Design the heater that warms a 914 mm quartz crucible from below. The supply gives 1,450 A at 42 V DC, about 61 kW. It arrives through two posts 110 mm across, at x 0, y ±280 from the furnace's axis. Their tops are height zero and carry the heater. An M36 bolt enters each from above.

What limits the room:
- The crucible's turning support comes down to 35 mm above zero within 150 mm of the axis, and rises outward from there. Over the bolts' heads, which are 60 mm across and 24 mm high, it stays at least 54 mm above zero.
- The catch tray's collars end 20 mm below zero.
- A turning pedestal of 120 mm passes through the middle, in a felt sleeve of 210 mm that ends 10 mm below zero.
- Posts of another heater begin 530 mm from the axis.

The heater works at about 1,600 °C in thin argon. Nothing in it may give off metal. 300 furnaces a year take one each.

The supply asks for 42 / 1,450 = 29 mΩ, far more than a plain disc has. Slots therefore turn the disc into two long meanders, side by side from post to post. Their resistance is estimated at 28 mΩ and has to be measured.

Each half has 15 slots, 10 degrees apart, cut from the bore and from the rim in turn. Every slot stops 60 mm short of the far edge, which leaves a strong bridge. At its narrowest a strip is 26 mm wide and carries 725 A / (26 × 20 mm²) = 1.4 A/mm². The slots are 8 mm wide. No slot comes near the posts, so their whole tops make contact.

The ring is 860 mm across with a 260 mm bore, which keeps 70 mm from the turning pedestal. At 20 mm thick it stays 15 mm under the crucible's support. The bolts' heads reach 20 + 24 = 44 mm, 10 mm under the support's rising part.

Graphite stands the heat. A pressed disc is turned, then slotted on a mill. Untreated graphite holds ash with iron in it, which would give off metal. The milled heater is therefore purified in hot halogen gas, to under 20 ppm of ash.

CAD program (build123d, mm):

```python
"""Bottom heater. Two meanders from post to post make 28 milliohms."""

from math import atan2, cos, degrees, radians, sin
from build123d import *

def polar(radius, angle, z=0):
    return Vector(radius * cos(radians(angle)), radius * sin(radians(angle)), z)


def grid(xs, ys, zs):
    return [Vector(x, y, z) for x in xs for y in ys for z in zs]


def both(half, middle=0):
    return (middle - half, middle + half)


X, Y, Z = Vector(1, 0, 0), Vector(0, 1, 0), Vector(0, 0, 1)
CUT = Mode.SUBTRACT
BOTTOM_POLES = grid([0], both(280), [0])
HEATER_BOLT = 36
BOTTOM_HEATER_D = 860
BOTTOM_HEATER_BORE = 260
BOTTOM_HEATER_T = 20
BOTTOM_SLOTS, BOTTOM_SLOT_W, BOTTOM_BRIDGE = range(-70, 71, 10), 8, 60


def aim(at, way, x_way=None):
    """The place whose z axis points along way."""
    return Location(Plane(origin=at, x_dir=x_way or (Y if abs(way.X) > 0.999 else X if abs(way.X) < 1e-9 else Z.cross(way)), z_dir=way))


def spots(points, way=Z, on=Location()):
    return [on * aim(p, way) for p in points]


def annulus(outside, bore=0, z=0):
    with BuildSketch(Plane.XY.offset(z)) as sketch:
        Circle(outside / 2)
        if bore:
            Circle(bore / 2, mode=CUT)
    return sketch.sketch


def slot(first, last, width, plane=Plane.XY):
    """A sketch with round ends about these two points."""
    first, run = Vector(first), Vector(last) - Vector(first)
    with BuildSketch(plane) as sketch:
        with Locations(run / 2 + first):
            SlotOverall(run.length + width, width, degrees(atan2(run.Y, run.X)))
    return sketch.sketch


def boss(points, way, diameter, length, mode=Mode.ADD):
    with Locations(*spots(points, way)):
        Cylinder(diameter / 2, length, align=(Align.CENTER, Align.CENTER, Align.MIN), mode=mode)


def drill(points, way, diameter, depth):
    boss(points, way, diameter, depth, CUT)


def bottom_slots():
    """The two ends of each slot: they come from the bore and from the rim in turn."""
    bore, rim, end = BOTTOM_HEATER_BORE / 2, BOTTOM_HEATER_D / 2, BOTTOM_BRIDGE + BOTTOM_SLOT_W / 2
    return [[polar(r, angle + half) for r in ((bore + end, rim + BOTTOM_SLOT_W) if k % 2 else (bore - BOTTOM_SLOT_W, rim - end))]
            for half in (0, 180) for k, angle in enumerate(BOTTOM_SLOTS)]


with BuildPart() as piece:
    extrude(annulus(BOTTOM_HEATER_D, BOTTOM_HEATER_BORE), BOTTOM_HEATER_T)
    drill(BOTTOM_POLES, Z, HEATER_BOLT + 2, BOTTOM_HEATER_T)
    extrude([slot(*ends, BOTTOM_SLOT_W).face() for ends in bottom_slots()], BOTTOM_HEATER_T, Z, mode=CUT)

result = piece.part
```
